Hollow motor shaft of a robot's wrist joint; 150 a year. Positions run along its axis from the front face of the rear bearing, positive toward the reducer.

- Rear bearing 15 × 24 × 5: −5 to 0. It takes 40 N of thrust either way.
- Front bearing, same size: 42 to 47, lightly preloaded.
- Brake hub, bore 14, opened to 15.2 over its front 0.6 mm: −17 to −5, clamps the rear bearing's inner ring.
- Encoder ring, bore 14: −20.5 to −17.5.
- Magnet ring, bore 26: 6 to 18.
- Seal lip, 20 mm: between 22 and 26.
- Wave generator, bore 17: 34 to 41.6.
- A 9.5 mm cable tube, which turns slowly with the joint's output, runs through the middle. A 12 × 3.5 bearing inside the shaft's rear end steadies it.
- Torque: 0.25 N m, peak 0.43.
- Speed: up to 3030 rpm.
- The magnet ring is fitted from the rear, the wave generator from the front.

Torque hardly loads this shaft: 0.43 N m gives about 1.3 MPa at the brake's seat. What counts is that all seats run true, so it is turned from C45 bar, drilled through and ground.

- The 11 mm bore clears the cable tube by 0.7 mm a side. The brake's seat keeps a 1.5 mm wall over almost its whole length.
- Bearing seats are 15.006 mm. A 17 mm step in front of the rear one takes the thrust toward the rear, and the pressed brake hub behind it the thrust toward the reducer.
- Brake hub and wave generator are pressed on with 0.022 mm, so they need no keys.
- Magnet and encoder rings are bonded, on seats 0.04 mm under size.
- A 29 mm collar at 18 stops the magnet ring as it comes from the rear.
- A ground 20 mm land serves the seal and forms the wave generator's shoulder. Plain C45, at about 200 HB, would be too soft: the lip runs on it at up to 3.2 m/s and would wear a groove that lets grease through to the motor. So before grinding, the land is induction-hardened to at least 45 HRC, at least from 22 to 26, with 0.3 mm of hard depth left after it.
- The rear end is bored to 12.015 mm for the steady bearing. Just under 1 mm of wall remains under the encoder ring, which carries no load.

The part in build123d (millimetres):

```python
"""Small rotor shaft."""

import math
from types import SimpleNamespace
from build123d import *

def sin(degrees):
    return math.sin(math.radians(degrees))


def cos(degrees):
    return math.cos(math.radians(degrees))


def polar(r, angle):
    return (r * cos(angle), r * sin(angle))


def circle_of(d, count, start=0):
    return [polar(d / 2, start + k * 360 / count) for k in range(count)]


BOARD_T = 1.6
JOURNAL_FIT = 0.006
FLOAT_FIT = 0.015
SHOULDER_X = 135.85
WRIST = 94.65
SEAL_GAP = 2
SLIP = 0.04
WASHER_H = 1
PLUG_H = 2.5
BRAKE_SOCKET_ANGLE = 50
READING_GAP, RING_T, RING_HUB = 0.9, 2.5, 4.5  # output encoder
LARGE = SimpleNamespace(
    size="Large", r=58, wall=4, out=65, face=62, branch=SHOULDER_X - 65, branch_d=104, socket=92, spigot=12, radial=6.5, radial_l=12, window=34, rim=39, cap=63, m=4,
    gear_d=110, gear_pcd=102, seat=32, ring=18, ring_screw=25, web=20, pilot=90, pilot_h=4, out_d=86, out_pcd=77, out_bore=64, hub_grip=9, hub_screw=16, wave=(44, 56), recess=60, mouth=73,
    stator=85, gap=63, rotor=51, stack=(3, 21), winding=5.5, sleeve=93, neck=82, back=-6, bearing=(25, 37, 7), front=57, step=28, bore=19, seal=(30, 47, 7), steady=(15, 21, 4),
    shield=102, pcd=94, shield_screw=20, brake=(78, 13), standoffs=(20, 10), drive=104, tube=(17.462, 12.5), way=50, loop=22, core=3, phase=2,
    circlip=(38.2, 2.3, 1.5), plug=4.5, row=6.5, bolts=12, radials=6, tight=0.026, rated=120, peak=204, speed=120)  # the arm's large joints, which have a shaft of their own
SMALL = SimpleNamespace(
    size="Small", r=38, wall=3, out=48, face=45.5, branch=WRIST - 48, branch_d=70, socket=60, spigot=8, radial=4.5, radial_l=10, window=24, rim=27, cap=52, m=3,
    gear_d=70, gear_pcd=64, seat=25, ring=11, ring_screw=16, web=10, pilot=56, pilot_h=3, out_d=50, out_pcd=44, out_bore=36, hub_grip=7, hub_screw=12, wave=(34, 41), recess=32, mouth=53,
    stator=50, gap=35, rotor=26, stack=(8, 16), winding=4, sleeve=56, neck=47.5, back=1, bearing=(15, 24, 5), front=42, step=17, bore=11, seal=(20, 28, 4), steady=(8, 12, 3.5),
    shield=65, pcd=57, shield_screw=16, brake=(48, 10), standoffs=(15, 15), drive=67, tube=(9.525, 6.22), way=31, loop=16, core=2, phase=1.4,
    circlip=(25.1, 1.75, 1), plug=3.2, row=5.5, bolts=8, radials=8, tight=0.022, rated=10, peak=28, speed=180)
for j in (LARGE, SMALL):
    j.case_screws = circle_of(j.gear_pcd, j.bolts, 180 / j.bolts)
    j.hub_screws = circle_of(j.out_pcd, j.bolts, 180 / j.bolts + 180 / j.radials)
    j.end = j.face - SEAL_GAP  # the housing's end
    j.rear = j.back - 1 - j.bearing[2]  # the rear bearing
    j.shield_z = j.rear - 2
    j.drive_z = j.shield_z - j.standoffs[0]
    j.boss_z = j.drive_z - BOARD_T - j.standoffs[1]
    j.socket_z = j.drive_z - BOARD_T - 3.4
    j.plug_z = j.socket_z - PLUG_H
    j.tail = j.drive_z + 1.5  # the rotor shaft's end
    j.tube_z = j.drive_z - BOARD_T - READING_GAP - RING_T - RING_HUB
    j.floor = j.front + j.bearing[2] + WASHER_H  # of the hub's bearing seat
    j.leads = (j.stator / 2 - 2.2 - j.phase / 2, j.brake[0] / 2 + 0.5 + j.phase)  # radii at which the phase leads leave the winding and pass the brake
    j.motor_socket, j.brake_socket = (j.leads[1] - 2, -6 - 6 * j.phase), polar(j.way - 12, BRAKE_SOCKET_ANGLE)


def outline(points, plane=Plane.XY):
    """A sketch through corners (x, y) or (x, y, radius)."""
    with BuildSketch(plane, mode=Mode.PRIVATE) as sketch:
        with BuildLine():
            Polyline(*(p[:2] for p in points), close=True)
        make_face()
        for x, y, radius in (p for p in points if len(p) > 2):
            fillet(sketch.vertices().sort_by_distance((x, y, 0))[0], radius)
    return sketch.sketch


def turned(profile, mode=Mode.ADD):
    """A revolve about z of corners (radius, z) or (radius, z, fillet)."""
    revolve(outline(profile, Plane.XZ), Axis.Z, mode=mode)


def ring(outside, bore):
    turned(outside + bore[::-1])


def shaft_seats(j):
    """Radii under the bonded encoder ring, the pressed brake hub, the bearings, the bonded rotor, the seal's lip and the pressed wave generator."""
    return [d / 2 for d in (j.bearing[0] - 1 - SLIP, j.bearing[0] - 1 + j.tight, j.bearing[0] + JOURNAL_FIT, j.rotor - SLIP, j.seal[0], j.step + j.tight)]


def shaft_profile(j):
    tip, tail, journal, seat, land, wave = shaft_seats(j)
    step, collar, low, top = j.step / 2, j.rotor / 2 + 1.5, j.tail, j.front + j.bearing[2]
    steady, deep = (j.steady[1] + FLOAT_FIT) / 2, low + j.steady[2] + 0.5
    return ([(tip - 0.3, low), (tip, low + 0.3), (tip, low + 3), (tail, low + 3), (tail, j.rear - 0.5), (journal, j.rear), (journal, j.back - 1),
             (step, j.back - 1), (step, j.stack[0] - 2), (seat - 0.5, j.stack[0] - 2), (seat, j.stack[0] - 1.5), (seat, j.stack[1] + 2), (collar, j.stack[1] + 2), (collar, j.stack[1] + 4),
             (land, j.stack[1] + 4), (land, j.wave[0] - 1), (land - 0.4, j.wave[0]), (wave, j.wave[0]), (wave, j.front - 0.3), (wave - 0.3, j.front), (journal, j.front), (journal, top - 0.3), (journal - 0.3, top)],
            [(steady + 0.3, low), (steady, low + 0.3), (steady, deep), (j.bore / 2, deep), (j.bore / 2, top)])


j = SMALL

with BuildPart() as shaft:
    ring(*shaft_profile(j))  # the seal's land is induction-hardened before grinding, at least from z = 22 to 26: 45 HRC or more, 0.3 deep when ground

result = shaft.part
```
